- Stands a control board upright in a crowded case, above the rear edge of a power supply.
- Datum: z from the chassis's upper face; x from the board's middle; y from the board's back face, rearward.
- Board: 100 x 66 mm, centred at z 70.5, with 3.2 mm holes at x ±45, z 42.5 and 98.5. Its back needs at least 5 mm of air.
- Power supply: 30 high, its rear face at y 5.
- Two legs of 16 diameter stand at x ±42, y 20.5.
- A motor plate between z 91 and 99 has its front edge at y 10.5.
- A basin overhead has its underside at z 106.5.
- Chassis threads: M4 at x ±22, y 18.5.
- Load: plugs pushed home with about 10 N, up to 98 above the chassis.
- 300 a year, dry.

The free slot for an upright wall runs from the supply at y 5 to the motor plate at y 10.5. A 1.5 mm sheet from y 6.5 to 8 sits in it and gives the board 6.5 mm of air. Standoffs 8 mm long, clinched into 4.2 mm holes, span that gap.

It is one laser-cut blank of galvanised steel with one bend. The foot runs 20 mm rearward to the chassis screws and is 64 wide, which leaves 2 mm to each leg. Above z 33 the wall widens to 108 to take the board's holes. It ends at 104.5, 2 under the basin. That puts the upper standoffs 6 from its top edge, which is about what M3 clinch standoffs ask for; a wall that ended at 104 would leave them 5.5, and the edge could bulge.

The bend carries the push on the plugs: 10 N x 98 mm on a section of 64 x 1.5 gives about 40 MPa, which mild steel takes without a lasting bend. Wall and foot together give way by about 1 mm, less than the 2.5 mm to the motor plate, so no rib is needed.

The part in OpenSCAD (millimetres):

```openscad
// Board bracket. Origin: the middle of its heel, at the brief's y 6.5; the foot points along y, between the two legs.
// BOARD_WALL_Y and the screws' y count from the case's front; FLOOR_Z, CHASSIS_Z and BOARD_Z count from the bench.

$fn = 96;
eps = 0.01;

FOOT_H = 9;  // the case's rubber feet
STEEL_T = 1.5;  // the sheet, and its inner bend radius; also the case's floor, which FLOOR_Z counts in
FLOOR_Z = FOOT_H + STEEL_T;
CORNER_R = 4;  // corners of the wall's wide part
CLEAR_M4 = 4.5;  // ISO 273 clearance hole
CLINCH_HOLE = 4.2;  // M3 clinch nuts and standoffs
CHASSIS_T = 6;
CHASSIS_Z = FLOOR_Z + CHASSIS_T;
BOARD_WALL_Y = 125;  // the bracket's front face
BOARD_BRACKET_W = 108;
BOARD_BRACKET_H = 104.5;  // leaves 6 over the upper standoffs' middles, or the edge bulges
BOARD_BRACKET_FOOT = 20;
BOARD_FOOT_W = 64;
BOARD_HEAD_H = 71.5;
BOARD_BRACKET_SCREWS = [[-22, 137], [22, 137]];
BOARD_Z = 87;
BOARD_HOLES = [for (x = [-45, 45], y = [-28, 28]) [x, y]];

// Points of an arc about c, from angle a to angle b.
function arc(c, r, a, b, n = $fn / 4) =
    [for (i = [0 : n]) let (w = a + (b - a) * i / n) c + r * [cos(w), sin(w)]];

// A right-angled bend with its outer corner at the origin and an inner radius of one thickness.
module angle_section(foot, leg, t) {
    bend = [2 * t, 2 * t];
    polygon(concat(
        [[foot, 0], [foot, t]],
        arc(bend, t, 270, 180),
        [[t, leg], [0, leg]],
        arc(bend, 2 * t, 180, 270)
    ));
}

module rounded_rectangle(w, h, r) {
    offset(r = r) offset(delta = -r) square([w, h]);
}

difference() {
    union() {
        rotate([90, 0, 90])
            linear_extrude(BOARD_FOOT_W, center = true)
                angle_section(BOARD_BRACKET_FOOT, BOARD_BRACKET_H, STEEL_T);
        translate([-BOARD_BRACKET_W / 2, STEEL_T, BOARD_BRACKET_H - BOARD_HEAD_H])
            rotate([90, 0, 0])
                linear_extrude(STEEL_T)
                    rounded_rectangle(BOARD_BRACKET_W, BOARD_HEAD_H, CORNER_R);
    }
    for (p = BOARD_BRACKET_SCREWS)
        translate([p.x, p.y - BOARD_WALL_Y, -eps])
            cylinder(h = STEEL_T + 2 * eps, d = CLEAR_M4);
    for (p = BOARD_HOLES)
        translate([p.x, STEEL_T + eps, BOARD_Z + p.y - CHASSIS_Z])
            rotate([90, 0, 0])
                cylinder(h = STEEL_T + 2 * eps, d = CLINCH_HOLE);
}
```
